Between a monochromator's open-topped box and its flat metal lid, this part keeps out room light and stops the lid from reflecting stray light back into the optics; 1,200 are needed a year, for use at 15 to 35 °C. The box's rim is 286×198 mm outside, about 5 wide, with corners of R5 outside and R18 inside, and a partition of the same width runs from a round of about 10 diameter at (39, 3) to the right-hand wall, in mm from the rim's centre. Spacers of 6 diameter hold the lid 2 mm above the rim at (±136, ±92) and (39, 3), and the optics end 7 mm below the rim.

The joint must be dark and the lid's underside must not reflect, so one sheet of black foam does both jobs. A frame would seal the rim only, and with strips 5 mm wide it would be floppy to place. The full sheet lines the lid and also seals the top of the partition.

The foam is 3 mm thick. The spacers let the lid squeeze it to 2 mm, by a third, so it follows small unevenness in both faces. Between the walls it stays 3 mm thick and hangs 1 mm below the rim, which leaves 6 mm above the optics. That holds only while it lies against the lid, and a grip at the rim alone doesn't keep it there: 0.5 mm of slack across the 188 mm between the long walls lets a plain sheet sag by √(3 × 188 × 0.5 / 8) = 6 mm, which uses up that room. So the foam has a self-adhesive upper face, and is stuck to the lid before the lid is fitted, with its holes centred on the lid's screw holes.

Five holes of 6.4 mm fit round the 6 mm spacers, so the screws tighten on these and not on foam. At the corners 3.8 mm of foam remains between hole and edge. The outline matches the rim at 286 x 198 mm. A flat, soft sheet like this is die cut, with the liner still on its adhesive. The adhesive must be on the upper face: in a sheet cut the wrong way up, the fifth hole misses its spacer by 6 mm.

The model, in FreeCAD:

```python
"""Box gasket. Black foam, which also lines the lid. The rim's centre is at x = 111, y = 252, and the foam's underside at z = 0."""

import FreeCAD as App
import Part
from FreeCAD import Vector

GRATING = (35, 255)
BOX_X = (-32, 254)
BOX_Y = (153, 351)
BAFFLE_X = 150
FOAM = 3
BOX_SCREWS = [(x, y) for x in (BOX_X[0] + 7, BOX_X[1] - 7) for y in (BOX_Y[0] + 7, BOX_Y[1] - 7)] + [(BAFFLE_X, GRATING[1])]

thick = FOAM  # the upper face, at z = 3, is self-adhesive and sticks to the lid
holes = 6.4

part = Part.makeBox(BOX_X[1] - BOX_X[0], BOX_Y[1] - BOX_Y[0], thick, Vector(BOX_X[0], BOX_Y[0], 0))
part = part.makeFillet(5, [e for e in part.Edges if e.BoundBox.ZLength > thick / 2])
part = part.cut([Part.makeCylinder(holes / 2, thick, Vector(x, y, 0)) for x, y in BOX_SCREWS])

result = part
Part.show(result)
```
